The handle lever of a beer tap rocks on an 11.92 mm steel ball, 15 degrees one way and 5 the other, and this piece carries that ball in the housing. Heights count from the ball's centre: the housing gives a 14 mm bore with a step at 5 mm below, pierced by a 12 mm hole; the lever's neck is 7.5 mm across at that step, and its 8.9 mm toe has to pass through from above; a rubber ring takes the space from 0.9 mm upward. Somebody leaning on the handle presses the ball sideways with up to about 610 N, the place is damp, and the yearly need is 20,000.

Acetal runs well against steel and, unlike nylon, does not swell tight in a damp bore. The ring is injection moulded, and its shape opens upward and downward without an undercut.

Outside it measures 13.92 mm, a running fit in the housing. It stands on the step and rises to 0.5 mm above the ball's centre, so a sideways push meets a wall and not just the lower bowl. The bowl is 12 mm across, which leaves the ball 0.08 mm of play.

Below, the throat is 10.8 mm. The toe passes through it, and at 15° the neck needs 2 × (3.75 / cos 15° + 5 × tan 15°) = 10.4 mm.

The side load is the weak point. Spread evenly it would be 610 / (12 × 3.1) = 16 MPa, but the play concentrates it on a small patch. I expect yielding to begin near this load; that has to be tested.

The part in OpenSCAD (millimetres):

```openscad
// Ball seat.

$fn = 96;

PIVOT_Z = 16;
RUNNING = 0.08;  // play on the diameter of running fits
TOP_BORE_D = 14;
BALL_STEP_Z = 11;
BALL_SEAT_BORE = 12;
BALL_SEAT_RIM = 0.5;  // the seat rises past the ball's middle and takes the side load at the stops
BALL_OPENING = 10.8;

d = TOP_BORE_D - RUNNING;
foot = BALL_STEP_Z - PIVOT_Z;
ball_r = BALL_SEAT_BORE / 2;
angle = acos(BALL_OPENING / BALL_SEAT_BORE);  // from the ball's middle down to the opening
arc_steps = 12;

module seat() {
    rotate_extrude()
        polygon(concat(
            [
                [BALL_OPENING / 2, foot],
                [d / 2, foot],
                [d / 2, BALL_SEAT_RIM],
                [ball_r, BALL_SEAT_RIM]
            ],
            [for (i = [0 : arc_steps])
                let (a = angle * i / arc_steps)
                [ball_r * cos(a), -ball_r * sin(a)]]
        ));
}

seat();
```
